In a pesticide pump, magnets drive the impeller through a closed wall, so that no shaft needs a seal. You design the wall.

Datum: the joint face with the pump casing. Positive is toward the motor, in mm.
- Casing: bore 54.8. A 54 × 2 O-ring in its mouth, 2.8 deep, seals on your part.
- Impeller: disc 48 across, up to -0.5. Its magnet hub, at most 25.2 across, reaches 14.5.
- Ceramic spindle: shoulder at 14.8, then a tail 4.04 across and 4.4 long, to be pressed in. A post in the casing backs its head against the impeller's thrust, so that it can't leave its seat.
- Driving magnet: bore 31.6, from 4 to its floor at 24. It may run 0.35 off centre.
- Motor housing: ribs that end on a 49.4 circle and back your part.
- Four M3 screws on a 74 circle, at 45°, clamp casing and housing together through your part.
- 2 bar; 9,000 rpm; pesticide. 10,000 a year.

Between the magnet hub and the driving magnet there are only 3.2 mm, and the wall has to share them with two running gaps. I mould it in PP-GF30, which resists the liquid and, unlike metal, has no eddy currents induced in it.

The wall is 1.7 mm thick and 30.2 mm outside at its widest. That leaves 0.7 mm to the driving magnet, twice its possible error, and 0.8 mm to the hub at the open end. At 2 bar, 0.2 × 13.4 / 1.7 gives a hoop stress of 1.6 MPa.

A 2.5 mm flange with four ears lies between casing and housing, whose ribs back it. On one side a pilot, 54.6 mm across and 4.5 mm long, passes through the O-ring and centres the casing. On the other, one of 49.2 mm sits inside the ribs. The first has tapered to 54.54 mm where it enters the casing's 54.8 bore, which leaves 0.13 mm of play a side. The ribs leave 0.1 mm a side round the second, which keeps the magnets in line.

Inside the closed end, a boss takes the spindle's tail in a seat reamed to 4 mm, so it presses in 0.04 mm tight.

The model, in FreeCAD:

```python
"""Pump can. The closed shell between the two magnet rings. Its joint face with the volute, the pump's casing, lies at z = 52 here; +Z runs toward the motor.
One pilot centres the volute on it within 0.13, and the other centres it between the housing's ribs within 0.1.
With the motor's pilot, casting and run-out the outer magnet may stand 0.35 off, in a gap of 0.7."""

import math
import FreeCAD as App
import Part
from FreeCAD import Vector

PUMP_EAR_R = 37
VOLUTE_Z = (34, 52)
CAN_END = 75
CAN_PILOT = (50.6, 54.6, 4.5)
BACK_PILOT = (45.2, 49.2, 3)
ORIGIN, Z_AXIS = Vector(0, 0, 0), Vector(0, 0, 1)


def tan(degrees):
    return math.tan(math.radians(degrees))


def lathed(profile):
    """A profile of (r, z) corners, revolved about the Z axis."""
    points = [Vector(r, 0, z) for r, z in profile]
    return Part.Face(Part.makePolygon(points + points[:1])).revolve(ORIGIN, Z_AXIS, 360)


def peg(x, y, d, z0, z1, draft):
    """A round of diameter d at z0, which narrows toward z1."""
    height = abs(z1 - z0)
    return Part.makeCone(d / 2, d / 2 - height * tan(draft), height, Vector(x, y, z0), Vector(0, 0, z1 - z0))


def eared(z0, z1, hole):
    """The round flange with four ears that volute and can share."""
    # The ears' seams point at the centre, so that they vanish inside the flange.
    ear = peg(-PUMP_EAR_R, 0, 11, z0, z1, 1)
    ear_hole = peg(-PUMP_EAR_R, 0, hole, z0, z1, -1)
    turns = [90 * k for k in range(4)]
    flange = peg(0, 0, 2 * PUMP_EAR_R - 0.6, z0, z1, 1)
    flange = flange.multiFuse([ear.rotated(ORIGIN, Z_AXIS, a) for a in turns]).removeSplitter()
    for a in turns:
        flange = flange.cut(ear_hole.rotated(ORIGIN, Z_AXIS, a))
    return flange.rotated(ORIGIN, Z_AXIS, 45)


SPINDLE_SEAT = 4
IMPELLER_Z = (39, 49, 66.5)
SPINDLE_STEP = IMPELLER_Z[2] + 0.3


def can_room():
    return lathed([(0, VOLUTE_Z[1]), (13.4, VOLUTE_Z[1]), (13.1, CAN_END - 2), (0, CAN_END - 2)])


HOUSING_Z = VOLUTE_Z[1] + 2.5
machined = True

face, (bore, outside, length), (back_bore, back_outside, back_length) = VOLUTE_Z[1], CAN_PILOT, BACK_PILOT

part = eared(face, HOUSING_Z, 3.8)
pilot = lathed([(bore / 2, face), (outside / 2, face), (outside / 2 - 0.04, face - length + 0.8),
                (outside / 2 - 0.5, face - length), (bore / 2 + 0.1, face - length)])
back_pilot = lathed([(back_bore / 2, HOUSING_Z), (back_outside / 2, HOUSING_Z),
                     (back_outside / 2 - 0.06, HOUSING_Z + back_length - 0.5),
                     (back_outside / 2 - 0.5, HOUSING_Z + back_length),
                     (back_bore / 2 + 0.1, HOUSING_Z + back_length)])
can = peg(0, 0, 30.2, VOLUTE_Z[1] + 1, CAN_END, 0.8)
part = part.multiFuse([pilot, back_pilot, can]).removeSplitter()
part = part.cut(can_room())

part = part.fuse(peg(0, 0, 9.5, CAN_END - 1, SPINDLE_STEP, 1)).removeSplitter()
seat_end = CAN_END - 3.2
part = part.cut(Part.makeCylinder((SPINDLE_SEAT - 0.6) / 2, seat_end - IMPELLER_Z[2], Vector(0, 0, IMPELLER_Z[2])))
if machined:
    r = SPINDLE_SEAT / 2
    part = part.cut(lathed([(0, SPINDLE_STEP - 0.2), (r, SPINDLE_STEP - 0.2), (r, seat_end), (0, seat_end + 0.6 * r)]))

result = part.removeSplitter()
Part.show(result)
```
